- Closes the underside of a robot's turning frame, holds its gear oil and carries the frame on the main bearing.
- Datum: upright turning axis; joint face with the frame at z = 0.
- Frame rim: x from -336 to 228, y from -228 to 268.
- Main bearing, below: outer ring 380 mm across, top face at z = -43, sixteen M12 screws on a 350 mm circle. Its inner ring turns against the cover.
- Shaft seal 254 × 15 mm round a standing hub of 196.5 mm.
- Sleeve of an intermediate shaft: 54 mm across, 15 long, at (-164.8, 60.2), top at z = -4; side load 22 kN.
- A gear wheel of 321 mm runs on the main axis, its lowest edge at z = -1.
- The foot stands still below: a collar round the main bearing, 412 mm inside, top at z = -38; and a stop block, 260 to 420 mm from the axis, top at z = -28.
- Overturning moment: 10 kN m in an emergency stop.
- 600 a year.

The overturning moment passes from frame to bearing through this piece. Each bearing screw sees about 4 × 10,000 / (16 × 0.35) = 7.1 kN, which a stiff iron casting carries easily. Cast iron is sand cast with one core and milled from both sides.

The plate is 22 mm thick at its rim and 18 under the oil, with a neck of 398 mm that reaches down over the bearing. A register of 380.2 mm, 5 deep, centres the outer ring, and a 2 mm relief keeps the turning inner ring clear. The oil floor lies 4 mm below the joint, 3 mm under the wheel.

The bearing's screw pattern is turned so that the sleeve's seat falls between two screw holes; otherwise a hole would break into it. Seventeen M12 screws go up into the frame, with their heads sunk 9 mm in pockets. The heads are 12 mm high, so they stand 3 mm out below and pass 3 mm above the foot's stop block. Two 8 mm dowel holes place the frame, and an M16 × 1.5 plug drains the oil.

CAD program (CadQuery, mm):

```python
"""Bottom cover, upright as in use. The joint face lies at z = 268 here: take 268 off a height to get the brief's."""

import math
import cadquery as cq


def centres(a, b):
    return a[0] * (a[1] + b[1]) / 2


def polar(r, angle, about=(0, 0)):
    return (about[0] + r * math.cos(math.radians(angle)), about[1] + r * math.sin(math.radians(angle)))


def ring(pitch_circle, count, start=0):
    return [polar(pitch_circle / 2, start + 360 * k / count) for k in range(count)]


DRAFT, STOCK, LEAD_IN, FIXTURE_SINK = 1.5, 3, 0.8, (17, 5)
PITCH = {12: 1.75}
CLEARANCE = {12: 13.5}
CAP_HEAD = {12: (18, 10)}  # ISO 4762
B32005 = (25, 47, 15, 11.5)
REGISTER_PLAY = 0.2  # of the main bearing's outer ring in its register, on the diameter
SLEW = (210, 380, 40)
MAIN_SEAL = (196.5, 254, 15)
ECCENTRIC_D = 54
THROW = 0.2
WITNESS = (3, 1)  # a drilled dot; two of them stand in line when an axis is at zero
SLEW_Z = 185
MOTOR_PINION, MID_WHEEL, MID_PINION, OUT_WHEEL = (1.25, 12), (1.25, 196), (3, 11), (3, 106)  # module, teeth
MID_S = centres(MID_PINION, OUT_WHEEL)
MOTOR_S = MID_S + centres(MOTOR_PINION, MID_WHEEL)
WELL = 205
TRAIN_LIFT = 59
MID_1_ANGLE, MOTOR_1_ANGLE = 160, 115
MID_1 = polar(MID_S, MID_1_ANGLE)
MOTOR_1 = polar(MOTOR_S - MID_S, MOTOR_1_ANGLE, MID_1)
SLEW_OUTER = ring(350, 16, 11.25 + MID_1_ANGLE)  # the intermediate bearing lies between two screws
FRAME_Z = 268
DECK = [(0, 0, 228), (-125, 242, 26), (-282, 242, 26), (-310, 190, 26), (-310, -55, 26)]
SUMP = [(0, 0, 168), (*MOTOR_1, 50), (*MID_1, 132)]
DECK_SCREWS = [polar(212, a) for a in range(-110, 91, 25)] + [(-125, 246), (-205, 250), (-284, 246), (-316, 170), (-318, 60), (-312, -55), (-235, -105), (-155, -153)]
DECK_DOWELS = [polar(212, 2.5), (-316, 100)]
SUMP_DRAIN = (-260, 90)
BOTTOM_COVER_Z = 246
SLEW_TOP = SLEW_Z + SLEW[2]
DECK_FLOOR = WELL + TRAIN_LIFT


def normals(circles):
    """The directions square to the straight edges of the outline round circles."""
    return [
        math.degrees(math.atan2(yb - ya, xb - xa) - math.acos((ra - rb) / math.hypot(xb - xa, yb - ya)))
        for (xa, ya, ra), (xb, yb, rb) in zip(circles, circles[1:] + circles[:1])
    ]


def belt(circles, grow=0):
    """The outline drawn anticlockwise round circles (x, y, r)."""
    angles = normals(circles)
    rim = lambda circle, angle: polar(circle[2] + grow, angle, circle[:2])
    outline = cq.Workplane("XY").moveTo(*rim(circles[0], angles[-1]))
    for k, circle in enumerate(circles):
        come, go = angles[k - 1], angles[k]
        swing = (go - come) % 360
        outline = outline.threePointArc(rim(circle, come + swing / 2), rim(circle, go))
        if k + 1 < len(circles):
            outline = outline.lineTo(*rim(circles[k + 1], go))
    return outline.close()


def notch(circles, p, r):
    """A pocket round a screw, open to the nearest edge of the outline."""

    def room(angle):
        nx, ny = polar(1, angle)
        return max((x - p[0]) * nx + (y - p[1]) * ny + rc for x, y, rc in circles)

    across = [math.degrees(math.atan2(p[1] - y, p[0] - x)) for x, y, _ in circles]
    out = min(normals(circles) + across, key=room)
    return belt([(*p, r), (*polar(3 * r, out, p), r + 2)])


def slab(outline, start, end, draft=DRAFT, edge=0):
    """An outline extruded from one height to another, narrowing by the draft toward the end, whose edge is rounded."""
    block = outline.extrude(abs(end - start), taper=draft)
    if edge:
        block = block.faces(">Z").edges().fillet(edge)
    if end < start:
        block = block.mirror("XY")
    return block.translate((0, 0, start))


def turned(profile, points=((0, 0),)):
    """A turned section as (diameter, height) points, repeated at each place."""
    tool = (
        cq.Workplane("XZ")
        .polyline([(d / 2, z) for d, z in profile])
        .close()
        .revolve(360, (0, 0, 0), (0, 1, 0))
        .val()
    )
    return cq.Workplane("XY").pushPoints(list(points)).eachpoint(lambda loc: tool.moved(loc))


def drilled(points, d, start, end):
    return turned([(0, start), (d, start), (d, end), (0, end)], points)


def bore(d, start, end, at=(0, 0)):
    """A round seat with a lead-in."""
    lead = LEAD_IN if end > start else -LEAD_IN
    return turned([(0, start), (d + 2 * LEAD_IN, start), (d, start + lead), (d, end), (0, end)], [at])


# casting
cover = slab(belt(DECK), FRAME_Z + STOCK, BOTTOM_COVER_Z, edge=3)
for p in DECK_SCREWS:
    cover = cover.cut(slab(notch(DECK, p, 12), BOTTOM_COVER_Z, BOTTOM_COVER_Z + 8, 5))
cover = (
    cover
    .union(slab(cq.Workplane("XY").circle(398 / 2), BOTTOM_COVER_Z, SLEW_TOP - 5))
    .cut(slab(belt(SUMP), FRAME_Z + STOCK, DECK_FLOOR, 10))
    .cut(slab(cq.Workplane("XY").circle(240 / 2), FRAME_Z, SLEW_TOP - 6))
)

# joint face
cover = cover.cut(slab(belt(DECK, 1), FRAME_Z, FRAME_Z + STOCK, draft=0))

# Room for the heads of the fixture's screws below a joint face, in the mouths of clearance holes
sink_d, sink_depth = FIXTURE_SINK
hole_d = CLEARANCE[12]
sink_z = FRAME_Z - sink_depth
cone = (sink_d - hole_d) / 2 * math.tan(math.radians(31))
cover = cover.cut(turned(
    [(0, FRAME_Z + STOCK), (sink_d, FRAME_Z + STOCK), (sink_d, sink_z), (hole_d, sink_z - cone), (hole_d, sink_z - 3), (0, sink_z - 3)],
    DECK_SCREWS[2::3],
))

# seal seat and intermediate seat
# The middle of an eccentric's seat: the throw lies across the line of centres.
cover = cover.cut(bore(MAIN_SEAL[1], DECK_FLOOR, DECK_FLOOR - 20))
cover = cover.cut(bore(ECCENTRIC_D, DECK_FLOOR, DECK_FLOOR - B32005[2], polar(THROW, MID_1_ANGLE - 90, MID_1)))

# dowels
cover = cover.cut(drilled(DECK_DOWELS, 8, FRAME_Z, FRAME_Z - 12))

# zero dot
cover = cover.cut(
    cq.Workplane("YZ", origin=(DECK[0][2] - 0.4 + 1, 0, BOTTOM_COVER_Z + 8))
    .circle(WITNESS[0] / 2)
    .extrude(-(WITNESS[1] + 1))
)

# bearing register and inner ring relief
cover = cover.cut(bore(SLEW[1] + REGISTER_PLAY, SLEW_TOP - 5, SLEW_TOP))
cover = cover.cut(drilled([(0, 0)], 316, SLEW_TOP, SLEW_TOP + 2))

# bearing bolts
core, thread_end = 12 - PITCH[12], SLEW_TOP + 21
drill_end = thread_end + 3 * PITCH[12]
cover = cover.cut(turned(
    [(0, SLEW_TOP), (12, SLEW_TOP), (12, thread_end), (core, thread_end), (core, drill_end), (0, drill_end)],
    SLEW_OUTER,
))

# drain
drain_z = BOTTOM_COVER_Z + 4
cover = cover.cut(turned(
    [(0, BOTTOM_COVER_Z), (26, BOTTOM_COVER_Z), (26, drain_z), (16, drain_z), (16, DECK_FLOOR), (0, DECK_FLOOR)],
    [SUMP_DRAIN],
))

# frame screws
head_d, head_z = math.ceil(CAP_HEAD[12][0] + 1.5), BOTTOM_COVER_Z + 9
cover = cover.cut(turned(
    [(0, BOTTOM_COVER_Z), (head_d, BOTTOM_COVER_Z), (head_d, head_z), (hole_d, head_z), (hole_d, FRAME_Z), (0, FRAME_Z)],
    DECK_SCREWS,
))

result = cover
```
